Eight posts hold a quadcopter's top plate 30 mm above its deck; that makes 4,000 a year. Take the post's axis on the deck as datum.

An M3 screw enters from each end. The lower one reaches 5.5 mm into most posts and 6.5 mm into two of them, and the upper one reaches 6 mm. Four posts also carry plastic sleeves, which are pushed on from above. Two sleeves have a 5.2 mm bore with three flats, and two a 5.3 mm bore with a lip at the foot; flats and lips leave a 4.9 mm circle, to grip the post. The edge of a circuit board stands 3.5 mm from the axis of the nearest posts.

The top plate bears a 0.36 kg payload. At full thrust this presses down with about 22 N, shared by all the posts. Crashes add side blows. The craft flies outdoors, and every gram counts.

Flight load averages under 3 N a post, so the screws and the sleeves settle the size. A 5 mm diameter enters the sleeves' bores and is gripped by 0.1 mm at their flats and lips, leaves 1 mm to the board's edge, and keeps a 1 mm wall outside the M3 thread.

It is turned from aluminium 6061-T6 bar, which taps cleanly and is light, then anodised against weather. The length is 30 mm, faced at both ends, because eight posts must agree for the plates to lie flat.

A 2.5 mm bore, the tapping size for M3, runs right through and takes out weight. Each end is threaded 9 mm deep. The longest screw enters 6.5 mm, so none bottoms before it clamps. Both outer edges have a 0.3 mm chamfer, which leads the sleeves on.

The model, in CadQuery:

```python
"""Standoff."""

import cadquery as cq

STANDOFF_L = 30
M3_TAP = 2.5
STANDOFF_D, STANDOFF_THREAD = 5, 9
LEAD_IN = 0.3

standoff = (
    cq.Workplane("XY")
    .circle(STANDOFF_D / 2)
    .extrude(STANDOFF_L)
    .edges("%CIRCLE")
    .chamfer(LEAD_IN)
)
standoff = standoff.cut(cq.Workplane("XY").circle(M3_TAP / 2).extrude(STANDOFF_L))
standoff = standoff.cut(cq.Workplane("XY").circle(3 / 2).extrude(STANDOFF_THREAD))
standoff = standoff.cut(
    cq.Workplane("XY", origin=(0, 0, STANDOFF_L)).circle(3 / 2).extrude(-STANDOFF_THREAD)
)

result = standoff
```
